Two pieces on a toy car's front axle must be kept apart, with 16.2 mm between their faces, and this part fills the space. The axle is a plastic cross, 4.74 mm over its tips with arms of 1.8 mm, and the part should hold on it by friction and stiffen it a little. In other models a child uses the same part to couple two such axles end to end, each pushed half way in, and has to be able to hold it while pulling them out. It must stay within one row of an 8 mm building grid. 200,000 a year.

Both jobs suit a plain tube with a cross hole right through. At 15.8 mm it leaves 0.2 mm at each face, and at 7.4 mm across it stays inside the 8 mm grid.

The hole is tightest in the middle, at 4.68 mm, and opens by 0.6° to both ends. An axle is therefore gripped only over the inner 5 to 6 mm: enough friction to hold, but little force to push it in. When two axles meet there, each has its share of that length.

Four flats, 6.6 mm apart, give fingers a hold. They lie between the arms of the cross, where the wall is thickest; over the arms it keeps about 1.4 mm in the middle. It is thinnest between the corners of the arms and the flats: 1.1 mm in the middle and 0.9 mm at the ends. ABS is stiff enough to grip the axle. It is moulded standing, with two cross-shaped cores that meet in the middle.

The part in FreeCAD (millimetres):

```python
"""Joiner."""

import FreeCAD as App
import Part
from FreeCAD import Vector
from math import cos, hypot, radians, sin, sqrt, tan

PITCH = 8
PLAY = 0.1  # each piece stays this far inside its cell of the grid
BEAM_W = 7.4
DRAFT, BORE_DRAFT = 1, 0.6
SOCKET_D, SOCKET_ARM = 4.68, 1.84  # grips the tips of the cross
Z_AXIS = Vector(0, 0, 1)


def lean(height, angle=DRAFT):
    return height * tan(radians(angle))


def cross(across, arm, z):
    r, a, fillet = across / 2, arm / 2, 0.4
    tip = sqrt(r**2 - a**2)
    inner = a + fillet
    middle = inner - fillet * sin(radians(45))
    edges = []
    for turn in (0, 90, 180, 270):
        rotation = App.Rotation(Z_AXIS, turn)
        points = [(tip, -a), (r, 0), (tip, a), (inner, a), (middle, middle), (a, inner), (a, tip)]
        p = [rotation.multVec(Vector(x, y, z)) for x, y in points]
        edges += [
            Part.Arc(p[0], p[1], p[2]).toShape(),
            Part.LineSegment(p[2], p[3]).toShape(),
            Part.Arc(p[3], p[4], p[5]).toShape(),
            Part.LineSegment(p[5], p[6]).toShape(),
        ]
    return Part.Wire(edges)


def axle_hole(half):
    """Along z: tightest at z = 0, and opening toward its mouths."""
    wider = 2 * lean(half, BORE_DRAFT)
    sections = [
        cross(SOCKET_D + wider, SOCKET_ARM + wider, -half),
        cross(SOCKET_D, SOCKET_ARM, 0),
        cross(SOCKET_D + wider, SOCKET_ARM + wider, half),
    ]
    return Part.makeLoft(sections, True, True)


def bush(outline):
    """Along z; outline: radius and height, from the middle to one end."""
    half = outline[-1][1]
    points = [(0, -half)] + [(r, -z) for r, z in outline[:0:-1]] + outline + [(0, half), (0, -half)]
    profile = Part.Face(Part.makePolygon([Vector(r, 0, z) for r, z in points]))
    body = profile.revolve(Vector(0, 0, 0), Z_AXIS, 360)
    return body.cut(axle_hole(half + PLAY))


def square(width, z):
    c = width / sqrt(2)  # turned by 45 degrees, with its corners on the axes
    return Part.makePolygon([Vector(c, 0, z), Vector(0, c, z), Vector(-c, 0, z), Vector(0, -c, z), Vector(c, 0, z)])


half = PITCH - PLAY
joiner = bush([(BEAM_W / 2, 0), (BEAM_W / 2 - lean(half - 0.3), half - 0.3), (BEAM_W / 2 - 0.4, half)])

# four flats to grip it by
width = BEAM_W - 0.8
end_width = width - 2 * lean(PITCH)
flats = Part.makeLoft([square(end_width, -PITCH), square(width, 0), square(end_width, PITCH)], True, True)
joiner = joiner.common(flats).removeSplitter()

result = joiner
Part.show(result)
```
